The rear end of a stepper motor needs a closure that also holds its connector. Depths are behind the brake housing's rear face, heights above the shaft axis.

- Housing: 85.8 mm square, flush outside, with a round pad 81.4 across and 1.5 high, and M3 threads at (24.5, 38.4) and each quarter turn. M6 heads of 10 mm pass its corners on a 69.5 square.
- Encoder and wiring reach a depth of 17.9.
- Connector insert: 30.6 × 9.6, middle at height 49.5, from 12.9 in front to a depth of 11. Its ears, 35.2 wide, lie 2.2 to 4.6 deep.
- Three wired plugs, up to 15.5 × 7.1 × 11.8, pass from the connector to the inside.
- A lid, 41 × 21, meets the cover at height 52.2. Its four 1.7 mm tapping screws, 17.9 each side at depths 7 and 16.6, enter 5 mm.
- Self-extinguishing; near 100 °C.
- 10,000 a year.

Cup and lower connector shell are one moulding, which saves a joint and its screws. Glass-filled PA6 of class V0 stays stiff when hot and takes tapping screws.

The wiring's 17.9 mm, 1.1 of air and a 2 mm wall make the cup 21 deep. It slips over the housing's pad with 0.2 mm a side. Its corners are hollowed like the housing's, so the M6 screws stay in reach. The four cover screws sit in deep bores, with their heads 2.5 mm from the housing.

The cup is drawn off its core rearward, with 0.6 degrees of draft. The connector's hollow faces up, so one slide forms it, with the lid screws' pilots, 6 mm deep. The insert rests on two ledges at height 44.7, and its ears are caught between the 2 mm front wall and the screw bosses.

Between the ledges a window, 25.6 mm wide and 29 behind them, is about 16 mm long. The wired plugs go down through it before the insert is laid in.

Between each rear screw boss and the rear wall the shell is solid up to the lid's seam, from 16.4 mm off the middle out to the side wall. Left open, the hollow would run there into a slot only 0.25 to 0.4 mm wide and almost 7 deep, and so thin a blade on the slide would soon break. Filled, it leaves the slide at least 0.8 mm thick beside the boss.

The model, in build123d:

```python
"""Cover. The rear cup, with the lower shell of the connector on top."""

import math
from build123d import *

COVER_L = 21
HALF = 42.9
LOBE_R = 4.5
TIE = (24.5, HALF - LOBE_R)
BOLT_SQUARE = 69.5
RELIEF_R = BOLT_SQUARE / 2 - TIE[0] - LOBE_R
M3_CLEAR = 3.4
M3_BORE = 6.1
COVER_SEAT = 2.5
PLASTIC_DRAFT = 0.6
WALL = 2
SHELL_HALF, SHELL_BELLY_H, SHELL_R = 20.8, 47.5, 6
SEAM_H = 52.2
LID_HALF = 20.5
LID_R = 0.8
SHELL_NOTCH = 16.1
SHELL_WINDOW = (25.6, 29)  # widths under and behind the insert; the harness's three plugs go down through it
LEDGE = (6.5, 10)  # the insert rests on two ledges: from, to
LID_SCREW_X = 17.9
LID_SCREW_Z = (7, 16.6)
LID_BOSS_D = 4.2
LID_BOSS_BACK = 16.4  # from here out to the side, the rear bosses are solid with the rear wall
LID_PILOT = 1.45
LID_PILOT_L = 6
INSERT_T = 9.6
INSERT_H = 49.5


def polar(radius, angle):
    return radius * math.cos(math.radians(angle)), radius * math.sin(math.radians(angle))


def turned(points, angle):
    """Corners (x, y) or (x, y, radius), turned about the axis."""
    c, s = polar(1, angle)
    return [(x * c - y * s, x * s + y * c, *rest) for x, y, *rest in points]


def around(points, count):
    return [p for k in range(count) for p in turned(points, 360 * k / count)]


def mirrored(points):
    """A whole outline from its half at +x."""
    return points + [(-x, *rest) for x, *rest in reversed(points)]


TIES = around([TIE], 4)
LID_SCREWS = [(side * LID_SCREW_X, z) for side in (-1, 1) for z in LID_SCREW_Z]


def outline(points):
    """A face through corners (x, y) or (x, y, radius)."""
    area = sum(a[0] * b[1] - b[0] * a[1] for a, b in zip(points, points[1:] + points[:1]))
    with BuildSketch() as sketch:
        Polygon(*[p[:2] for p in points[:: 1 if area > 0 else -1]], align=None)
        for radius in sorted({p[2] for p in points if len(p) > 2}):
            corners = sketch.vertices()
            fillet([corners.sort_by_distance(p[:2])[0] for p in points if p[2:] == (radius,)], radius)
    return sketch.face()


def box_corners(x0, x1, y0, y1, *radius):
    return [(x0, y0, *radius), (x1, y0, *radius), (x1, y1, *radius), (x0, y1, *radius)]


def drafted(face, start, end, angle):
    """The face drawn along z from start to end, narrowing by the draft angle."""
    with BuildPart() as prism:
        root = Plane((0, 0, start), z_dir=(0, 0, end - start))
        extrude(Pos(0, 0, start) * face, amount=abs(end - start), dir=root.z_dir)
        draft(prism.faces().filter_by(Plane.XY, reverse=True), root, angle)
    return prism.part


def cone(diameter, start, end, angle):
    """A round boss or core pin, narrowing from start to end."""
    tip = diameter / 2 - abs(end - start) * math.tan(math.radians(angle))
    return spun([(0, start), (diameter / 2, start), (tip, end), (0, end)])


def spun(points):
    """A solid of revolution about z, through corners (r, z) or (r, z, radius)."""
    with BuildPart() as ring:
        revolve(Plane.XZ * outline(points), Axis.Z)
    return ring.part


def end_edges(part, end):
    return part.faces().filter_by(Plane.XY).sort_by(Axis.Z)[end].outer_wire().edges()


def body_corners(inset=0.0):
    """The square with relieved corners that the brake housing and the cover share."""
    flat, step = HALF - inset, TIE[0] + LOBE_R - inset
    return around([(flat, step, LOBE_R - inset), (step, step, RELIEF_R + inset), (step, flat, LOBE_R - inset)], 4)


def downward(x, height, z):
    """A place in the connector housing, with z pointing down into it."""
    return Pos(x, height, z) * Rot(90, 0, 0)


SHELL_FLOOR = INSERT_H - INSERT_T / 2


def shell_room():
    """What the slide forms: the hollow of the connector's lower shell, its notch, window and ledges, and the screws' pilots."""
    inner, floor = LID_HALF - WALL + 0.2, HALF
    side = [(inner - 3.4, floor), (inner - 0.2, SHELL_BELLY_H - 1.5, 2), (inner, SEAM_H)]
    depth = SEAM_H - floor
    narrow, wide, step = SHELL_WINDOW[0] / 2, SHELL_WINDOW[1] / 2, LEDGE[1] + 0.8
    window = mirrored([(narrow, WALL + 0.4, 0.7), (narrow, step, 0.5), (wide, step, 0.7), (wide, COVER_L - WALL - 0.2, 0.7)])
    with BuildPart() as room:
        extrude(outline(mirrored(side)), amount=COVER_L)
        with Locations(downward(0, SEAM_H, 0)):
            add(drafted(outline(box_corners(-HALF, HALF, WALL, COVER_L - WALL + 0.1)), 0, depth, PLASTIC_DRAFT), mode=Mode.INTERSECT)
            add(drafted(outline(box_corners(-SHELL_NOTCH, SHELL_NOTCH, -1, WALL + 1)), 0, SEAM_H - SHELL_FLOOR, 1))
            add(drafted(outline(window), depth - 1, depth + WALL + 1, 3))
            for side in (-1, 1):
                add(drafted(outline(box_corners(side * (narrow + 0.3), side * LID_SCREW_X, *LEDGE)), depth, SEAM_H - SHELL_FLOOR, 1), mode=Mode.SUBTRACT)
                # no slot behind the rear boss, which would need too thin a blade on the slide
                add(drafted(outline(box_corners(side * LID_BOSS_BACK, side * LID_HALF, LID_SCREW_Z[1], COVER_L)), depth, 0, PLASTIC_DRAFT), mode=Mode.SUBTRACT)
        with Locations([downward(x, SEAM_H, z) for x, z in LID_SCREWS]):
            add(cone(LID_BOSS_D + 0.2, depth, 0, PLASTIC_DRAFT), mode=Mode.SUBTRACT)
            add(cone(LID_PILOT + 0.05, 0, LID_PILOT_L, PLASTIC_DRAFT))
    return room.part


def cover_room():
    """What the core forms."""
    with BuildPart() as room:
        add(drafted(outline(body_corners(WALL)), 0, COVER_L - WALL, PLASTIC_DRAFT))
        with Locations(TIES):
            add(cone(2 * LOBE_R - 0.6, COVER_L, 0, PLASTIC_DRAFT), mode=Mode.SUBTRACT)
        with Locations(TIES):
            add(cone(M3_CLEAR + 0.1, 0, COVER_SEAT, 1))
    return room.part


def cover_outside():
    """What the cavity forms."""
    under = math.sqrt(SHELL_R**2 - (SHELL_BELLY_H - HALF + 1) ** 2)
    with BuildSketch() as shell:
        with BuildLine():
            foot, belly, seam = (SHELL_HALF - SHELL_R + under, HALF - 1), (SHELL_HALF, SHELL_BELLY_H), (LID_HALF, SEAM_H + 1)
            Line((0, HALF - 1), foot)
            arc = RadiusArc(foot, belly, -SHELL_R)
            top = TangentArc(belly, seam, tangent=arc % 1)
            Line(top @ 1, (0, seam[1]))
            mirror(about=Plane.YZ)
        make_face()
    with BuildPart() as cover:
        add(drafted(shell.face(), 0, COVER_L, PLASTIC_DRAFT))
        fillet(end_edges(cover.part, 0), LID_R)
        add(drafted(outline(body_corners()), 0, COVER_L, PLASTIC_DRAFT))
        split(bisect_by=Plane.XZ.offset(-SEAM_H), keep=Keep.TOP)
        fillet(end_edges(cover.part, -1).filter_by(lambda e: e.center().Y < SEAM_H - 0.1), LID_R)
        with Locations(TIES):
            add(cone(M3_BORE + 0.2, COVER_L, COVER_SEAT, PLASTIC_DRAFT), mode=Mode.SUBTRACT)
    return cover.part


with BuildPart() as cover:
    add(cover_outside())
    add([cover_room(), shell_room()], mode=Mode.SUBTRACT)

result = cover.part
```
